The three axes of a small camera gimbal, and an idler opposite one of them, should share this motor housing. Depths count from its back face, which four M2 screws on a 30 mm circle pull into a cup of 34.3 mm bore or more. Inside go a stator, 24.96 mm across and 10 mm long, from 12 to 22 mm; a 10 x 19 x 5 mm bearing from 22.5 to 27.5 mm; and, from the back, a carrier for the second bearing, 25.96 mm across, which ends at 12 mm. All three slide in and are set with retaining compound. A 25.8 mm circuit board with a 3.9 mm wide key lies 2 to 3 mm deep, and its lead leaves sideways, opposite the key and midway between two screws. In front turns a flange with its back at 28 mm. Its 2 mm pin, 14.25 mm off the axis and at zero in line with the lead's way out, reaches back to 23.5 mm and must be stopped just past 170, 52 or 90 degrees each way. Peak torque is 0.15 N m. Make 600 a year.

The motor's air gap depends on both bearings running true, so the seats of stator and rear carrier are turned in one chucking, and the front bearing's in bored soft jaws. I use 7075-T6 for its firm small threads and thin bearing nose.

The body is 34 mm across and 23 mm long. At the back it has a 4 mm wall, with the M2 threads in its middle. The 26 mm bore steps to 25 mm at 12 mm, which stops the carrier. In front a 22 mm nose holds the bearing in a 19.03 mm seat, against a lip of 17 mm bore.

The step round the nose, at 23 mm, takes the fixed stop pins. Every housing gets all five holes: one opposite the flange's zero, two at ±61 and two at ±99 degrees. Two 2 mm pins touch 8 degrees before their centres meet, which gives 172, 53 and 91 degrees. Each axis is fitted with the pins it needs.

A notch 8 mm deep lets the lead out, and one of 3.2 mm keys the board.

The model, in build123d:

```python
"""Drive housing."""

import math
from build123d import *

HOUSING_D, HOUSING_STEP, HOUSING_BOLTS, HOUSING_THREAD_L = 34, 23, 30, 6.5
HOUSING_OUT = [(33.4, 0), (HOUSING_D, 0.3), (HOUSING_D, HOUSING_STEP), (22, HOUSING_STEP), (22, 27.2), (21.4, 27.5)]
HOUSING_IN = [(26.6, 0), (26, 0.3), (26, 12), (25, 12), (25, 22), (17, 22), (17, 22.5), (19.03, 22.5), (19.03, 27.2), (19.63, 27.5)]
NOTCH_W, NOTCH_DEPTH, KEY_NOTCH_DEPTH = 4, 8, 3.2
PIN_HOLE = 1.98
PIN_R = 14.25
PIN_DEPTH = 3.5
STOP_ANGLES = ((180,), (-61, 61), (-99, 99))  # the housing's pins for yaw, roll and pitch; the shaft's pin meets them 1 to 2 degrees past the range
PITCH = {2: 0.4, 2.5: 0.45, 3: 0.5, 4: 0.7}
TOP = (Align.CENTER, Align.CENTER, Align.MAX)
DOWN = Vector(0, 0, -1)


def polar(r, angle):
    return r * math.cos(math.radians(angle)), r * math.sin(math.radians(angle))


def circle_of(d, count=4, start=45):
    return [polar(d / 2, start + k * 360 / count) for k in range(count)]


def facing(point, way, x=None):
    """A place whose z points that way."""
    return Location(Plane(Vector(*point), x_dir=x, z_dir=Vector(*way)))


def outline(points, plane=Plane.XY):
    """A closed sketch through points; a third number rounds that corner."""
    with BuildSketch(plane) as sketch:
        Polygon(*[p[:2] for p in points], align=None)
        for p in points:
            if len(p) > 2:
                fillet(sketch.vertices().sort_by_distance(p[:2])[0], p[2])
    return sketch.sketch


def profile(outside, inside=None):
    """The half section of a round piece, from diameters and lengths."""
    inside = inside or [(0, outside[0][1]), (0, outside[-1][1])]
    return outline([(d / 2, z) for d, z in [*outside, *inside[::-1]]], Plane.XZ)


def bore(places, d, depth, sunk=0):
    """Holes that run down from each place, countersunk if need be."""
    with Locations(*places):
        Cylinder(d / 2, depth, align=TOP, mode=Mode.SUBTRACT)
        if sunk:
            Cone(d / 2, sunk / 2, (sunk - d) / 2, align=TOP, mode=Mode.SUBTRACT)


def tapped(places, d, length):
    """Blind threads, with the core hole running on for three pitches."""
    bore(places, d, length)
    bore(places, d - PITCH[d], length + 3 * PITCH[d])


HOUSING_SCREWS = circle_of(HOUSING_BOLTS)
STOP_HOLES = [polar(PIN_R, 90 + angle) for angles in STOP_ANGLES for angle in angles]

with BuildPart() as housing:
    revolve(profile(HOUSING_OUT, HOUSING_IN), Axis.Z)
    Box(NOTCH_W, HOUSING_D, NOTCH_DEPTH, align=(Align.CENTER, Align.MIN, Align.MIN), mode=Mode.SUBTRACT)
    Box(NOTCH_W, HOUSING_D, KEY_NOTCH_DEPTH, align=(Align.CENTER, Align.MAX, Align.MIN), mode=Mode.SUBTRACT)  # for the board's key
    tapped([facing((x, y, 0), DOWN) for x, y in HOUSING_SCREWS], 2, HOUSING_THREAD_L)
    bore([Pos(x, y, HOUSING_STEP) for x, y in STOP_HOLES], PIN_HOLE, PIN_DEPTH)

result = housing.part
```
